This beam turns the pull of two M12 bolts, 120 mm apart and 10.5 kN each, into one central push of 21 kN. Midway between the bolts its underside rests on a steel ball of 7.8 mm radius, which rises 4 mm from a 30 mm shoulder, and it must be able to tilt there. At each bolt an insulating tube of 18 mm comes up from below and ends 8 mm above the underside; it needs 2 mm of free room over it. An insulating cup stands on top, with a flat foot of 29.7 mm, a stem of 15.7 mm going down round the bolt, and a key 28 long, 5.7 wide and 2.7 mm deep, square to the bolt row, that must not turn. Fins leave a lane of 38 mm. The yearly number is 2,000.

Bending decides: 10.5 kN × 60 mm = 630 Nm. A 30 x 15 section with the ball seat cut out sees about 630 MPa, so the bar is 42CrMo4 hardened to a yield of about 1,100 MPa. It is sawn from stock flat bar, drilled and milled before hardening, then zinc plated and, within four hours, baked at about 200 °C for 12 hours. Steel this hard takes up hydrogen in the plating bath, and without the bake it could crack later under the standing tension along its top.

The seat has R8 and is only 2 mm deep, on the compressed side. That leaves 2 mm between the bar and the ball's shoulder for tilting.

At each bolt a 16 mm hole takes the stem. From below it opens to 18.5 mm for 10 mm, which takes the tube and its free room; a 0.75 mm countersink leads the tube in. Across the top runs a slot 6 wide and 3 deep for the cup's key. The length of 155 mm puts 17.5 mm beyond each bolt centre, enough to carry the whole foot.

The part in OpenSCAD (millimetres):

```openscad
// Clamp bar.

$fn = 96;

LEAD_IN = 0.75;  // leads the bar over the insulating tubes (sleeves)
BOLT_PITCH = 120;
BAR_W = 30;
BAR_T = 15;
BAR_L = 155;
BAR_BORE = 18.5;
BAR_BORE_DEPTH = 10;
BAR_HOLE = 16;
KEYWAY_W = 6;
KEYWAY_DEPTH = 3;
SOCKET_R = 8;  // the bar's ball seat
SOCKET_DEPTH = 2;
EDGE = 0.4;
eps = 0.01;

// Hole up from z = 0, its mouth widened by a 45 degree chamfer
module chamfered_hole(r, chamfer, depth) {
    rotate_extrude()
        polygon([
            [0, -eps],
            [r + chamfer + eps, -eps],
            [r, chamfer],
            [r, depth],
            [0, depth]
        ]);
}

// The clamp force bows it by 0.4; drawn straight
module bar() {
    difference() {
        translate([-BAR_W / 2, -BAR_L / 2, 0])
            cube([BAR_W, BAR_L, BAR_T]);

        for (y = [-BOLT_PITCH / 2, BOLT_PITCH / 2])
            translate([0, y, 0]) {
                // bolt hole and keyway, from the top
                translate([0, 0, BAR_T]) {
                    mirror([0, 0, 1])
                        chamfered_hole(BAR_HOLE / 2, EDGE, BAR_T);
                    cube([BAR_W + 2 * eps, KEYWAY_W, 2 * KEYWAY_DEPTH], center = true);
                }
                // sleeve bore, from the underside
                chamfered_hole(BAR_BORE / 2, LEAD_IN, BAR_BORE_DEPTH);
            }

        translate([0, 0, SOCKET_DEPTH - SOCKET_R])
            sphere(r = SOCKET_R);
    }
}

bar();
```
